A bought magnet rotor, 26 mm in bore and 12 mm long, has to be fixed to a steel motor shaft so that it passes 0.7 N m at up to 4,040 rpm and 110 °C. Counting rearward from a 20 mm shoulder on the shaft, the seat is 18.4 mm in diameter, the rotor occupies 1.0 to 13.0, and a fixed bearing nose 25.2 mm across fills the rotor's rear from 7.7 on; ahead of the shoulder a fixed wall stands 2.0 mm away. The joining part goes on from the rear before the rotor does, in 2,000 units a year.

Only the front half of the rotor is free inside, so the hub is 7.2 mm long and ends 0.5 mm short of the bearing nose.

It is pressed on the shaft with 0.05 mm of interference. The hoop stress is then at most 71,000 × 0.05/18.4 = 193 MPa. At the tolerance limits the interference is 0.061 mm and the stress up to 235 MPa, too near the yield of 6061-T6 at about 275 MPa, so the hub is 7075-T6. Going from 20 to 110 °C, aluminium on steel loses about 0.018 mm of the press, and 0.032 mm remains.

The rotor is bonded on. The outside is turned to 25.94 mm and swells by about 0.03 mm in pressing, which leaves a thin glue gap. At peak torque the glue carries 0.7/0.013 = 54 N over some 480 mm², or 0.11 MPa.

A collar 28 mm across and 1 mm thick sets the rotor's place along the shaft. Bore and magnet seat are turned in one chucking, so the air gap stays even.

CAD program (build123d, mm):

```python
"""Rotor hub. z = 0 is its rear end and z runs forward; its front face, at z = HUB_L, meets the shaft's 20 mm shoulder.

Names that end in _Z or _END are stations on the axis, from the actuator's rear face forward.
"""

import math
from build123d import *

EDGE = 0.2  # break on edges and at seams
LEAD = 0.3  # lead-in of pilots and seats
PRESS = 0.05  # interference of a press fit
STACK = 8
STATOR_Z = 23.5
ROTOR_BORE = 26
ROTOR_L = 12
ROTOR_Z = STATOR_Z - (ROTOR_L - STACK) / 2
BEARING_6703 = (17, 23, 4)
REAR_BEARING_Z = 21.4
REAR_BEARING_END = REAR_BEARING_Z + BEARING_6703[2]
SNAP_T = 0.53
SNAP_PLAY = 0.07
SNAP_LAND = 0.8
SNAP_END = REAR_BEARING_END + SNAP_T + SNAP_PLAY
SEAT_END_Z = SNAP_END + SNAP_LAND
HUB_SEAT_D = 18.4
HUB_Z = SEAT_END_Z + 0.5
HUB_D, HUB_COLLAR_D, HUB_COLLAR_T = ROTOR_BORE - 0.06, 28, 1  # the hub swells by 0.03 as it is pressed on
HUB_L = ROTOR_Z + ROTOR_L + HUB_COLLAR_T - HUB_Z


def chamfered(corners):
    """The points (diameter, z) of a closed half section, whose corners may carry a chamfer as a third number."""
    points = []
    for before, (d, z, *size), after in zip(corners[-1:] + corners, corners, corners[1:] + corners[:1]):
        if not size:
            points.append((d, z))
            continue
        for other in (before, after):
            dr, dz = (other[0] - d) / 2, other[1] - z
            share = size[0] / math.hypot(dr, dz)
            points.append((d + 2 * dr * share, z + dz * share))
    return points


def half_section(corners):
    with BuildSketch(Plane.XZ) as sketch:
        with BuildLine():
            Polyline([(d / 2, z) for d, z in chamfered(corners)], close=True)
        make_face()
    return sketch.sketch


HUB_SECTION = [
    (HUB_SEAT_D - PRESS, 0, EDGE), (HUB_D, 0, LEAD), (HUB_D, HUB_L - HUB_COLLAR_T), (HUB_COLLAR_D, HUB_L - HUB_COLLAR_T),
    (HUB_COLLAR_D, HUB_L, EDGE), (HUB_SEAT_D - PRESS, HUB_L, LEAD)]

with BuildPart() as hub:
    revolve(half_section(HUB_SECTION), Axis.Z)

result = hub.part
```
